This column stands on a robot's lift carriage, carries the upper bearing of a turning arm, and rises 300 mm through a fixed 98 mm hole.

Datum: carriage seat and column axis.
- Seat: recess 90 wide, 2 deep; six M4 threads on a 106 circle, first at 30°.
- Top, at 361: a bearing head with an 84 spigot, 3 deep, and six M3 screws on a 90 circle, first at 0°.
- At 6.5 up, a pin turns inside at radius 40. It meets an M5 stop screw at 180° and passes two M5 x 0.5 switches at 167° and 193°.
- A cable bush of 5 at 283°, 17 up; an M3 cable post at 325°, 22 up.
- A springy shelf, 85.2 x 1.5, at 13.5 up.

At full overrun a fixed plate comes within 14.5 of the seat, outside the barrel. Loads: 50 N sideways at the top, 18 N m on the stop. Clean room; 200 a year.

The fixed hole sets the barrel: 96 mm leaves a 1 mm gap all round. I turn the column from 6061 tube and anodise it.

Only the ends need accurate bores. Both are bored to 84 mm, 25 mm deep at the foot and 6 mm at the head; between them the bore stays at 80 mm, for an 8 mm wall. Under 50 N at the top this bends by about 0.005 mm. Both ends are machined while the tube is still thick, and the barrel last.

The 84 mm bore clears the turning pin by 2 mm and takes the head's spigot. A groove in it holds the shelf. The foot is 114 mm across and 12 mm thick; with M4 button heads, 2.2 mm high, it stays under the 14.5 mm limit. An 89.9 mm spigot centres it. Small flats on the foot's rim seat the stop screw and the switches' nuts.

The model, in FreeCAD:

```python
"""Column."""

import math
import FreeCAD as App
import Part
from FreeCAD import Vector

PITCH = {2.5: 0.45, 3: 0.5, 4: 0.7, 5: 0.8, 6: 1.0, 8: 1.25}
CLEAR = {2.5: 2.9, 3: 3.4, 4: 4.5, 5: 5.5, 6: 6.6, 8: 9}
EASY_FIT = 0.1
BREAK = 0.3  # lead-in on turned edges
RAISED = 28
DECK_T = 15
UPPER_DECK_Z = 175
REGISTER = 2
GEAR_D = 90
GEAR_CASE_H = 25
GEAR_OUT_Z = 41.5
TURN_GEAR_Z = UPPER_DECK_Z + REGISTER - GEAR_CASE_H
FLANGE_T = 6
COLUMN_D, COLUMN_TOP = 96, 579
COLUMN_BORE, FOOT_D, FOOT_T, FOOT_CIRCLE, COLUMN_CIRCLE = 84, 114, 12, 106, 90
TUBE_BORE, BORED_FOOT, BORED_HEAD, SPOT_D, SPOT_R = 80, 25, 6, 9.6, 56.5  # the tube is bored at its ends only
SENSOR_D = 5
BUSH_D = 5
COLUMN_Z = UPPER_DECK_Z + DECK_T + RAISED
STOP_ANGLE = 180
SENSOR_SPREAD = 13
EXIT_ANGLE = 283
EXIT_Z = 17
SHELF_Z = 13.5
SHELF_T = 1.5
SHELF_D = 85.2
SHELF_PLAY = 0.1
TURN_SHAFT_Z = TURN_GEAR_Z + GEAR_OUT_Z + RAISED
NIP = 0.2
COIL_FOOT_Z = 22
COIL_FOOT_ANGLE = 325
UP = Vector(0, 0, 1)
DOWN = Vector(0, 0, -1)


def polar(r, angle):
    return r * math.cos(math.radians(angle)), r * math.sin(math.radians(angle))


def ring(circle, count, start=0.0):
    return [polar(circle / 2, start + 360 * k / count) for k in range(count)]


def level(points, z):
    """Places in plan, at a height."""
    return [Vector(x, y, z) for x, y in points]


def disc(d, z0, z1):
    return Part.makeCylinder(d / 2, z1 - z0, Vector(0, 0, z0))


def drill(shape, points, way, d, depth):
    for p in points:
        shape = shape.cut(Part.makeCylinder(d / 2, depth, p, way))
    return shape


def tap(shape, points, way, m, depth):
    """A blind thread; the core drill goes three pitches further."""
    shape = drill(shape, points, way, m, depth)
    return drill(shape, points, way, m - PITCH[m], depth + 3 * PITCH[m])


def turned(*steps, edge=BREAK):
    """Half section through (diameter, z) corners, anticlockwise, with its square outside corners broken."""
    points, out = [Vector(d / 2, 0, z) for d, z in steps], []
    for a, p, b in zip(points[-1:] + points, points, points[1:] + points[:1]):
        u, v = p - a, b - p
        shortest = min(u.Length, v.Length)
        u.normalize()
        v.normalize()
        broken = edge and p.x > 0 and u.x * v.z - u.z * v.x > 0.99 and shortest > 3 * edge
        out += [p - u * edge, p + v * edge] if broken else [p]
    return Part.Face(Part.makePolygon(out + out[:1]))


PIN_Z = TURN_SHAFT_Z + FLANGE_T / 2
SENSOR_ANGLES = (STOP_ANGLE - SENSOR_SPREAD, STOP_ANGLE + SENSOR_SPREAD)
FOOT_HOLES = ring(FOOT_CIRCLE, 6, 30)
COLUMN_HOLES = ring(COLUMN_CIRCLE, 6)


def make_column():
    length, spigot, pin = COLUMN_TOP - COLUMN_Z, GEAR_D - EASY_FIT, PIN_Z - COLUMN_Z
    section = turned((COLUMN_BORE, NIP - REGISTER), (spigot, NIP - REGISTER), (spigot, 0), (FOOT_D, 0), (FOOT_D, FOOT_T), (COLUMN_D, FOOT_T), (COLUMN_D, length), (COLUMN_BORE, length),
                     (COLUMN_BORE, length - BORED_HEAD), (TUBE_BORE, length - BORED_HEAD - 2), (TUBE_BORE, BORED_FOOT + 2), (COLUMN_BORE, BORED_FOOT))
    column = section.revolve(Vector(0, 0, 0), UP, 360)
    # Foot with the rotation stop, two switches and the cable's way out
    column = drill(column, level(FOOT_HOLES, 0), UP, CLEAR[4], FOOT_T)
    column = tap(column, level(COLUMN_HOLES, length), DOWN, 3, 9)
    for angle in (STOP_ANGLE, *SENSOR_ANGLES):
        way = Vector(*polar(1, angle), 0)
        column = drill(column, [Vector(0, 0, pin)], way, SENSOR_D, FOOT_D)
        column = drill(column, [Vector(*polar(SPOT_R, angle), pin)], way, SPOT_D, FOOT_T)
    column = drill(column, [Vector(0, 0, EXIT_Z)], Vector(*polar(1, EXIT_ANGLE), 0), BUSH_D, FOOT_D)
    column = drill(column, [Vector(0, 0, COIL_FOOT_Z)], Vector(*polar(1, COIL_FOOT_ANGLE), 0), 3, FOOT_D)
    column = column.cut(disc(SHELF_D + 2 * SHELF_PLAY, SHELF_Z, SHELF_Z + SHELF_T + SHELF_PLAY))
    return column.removeSplitter()


result = make_column()
Part.show(result)
```
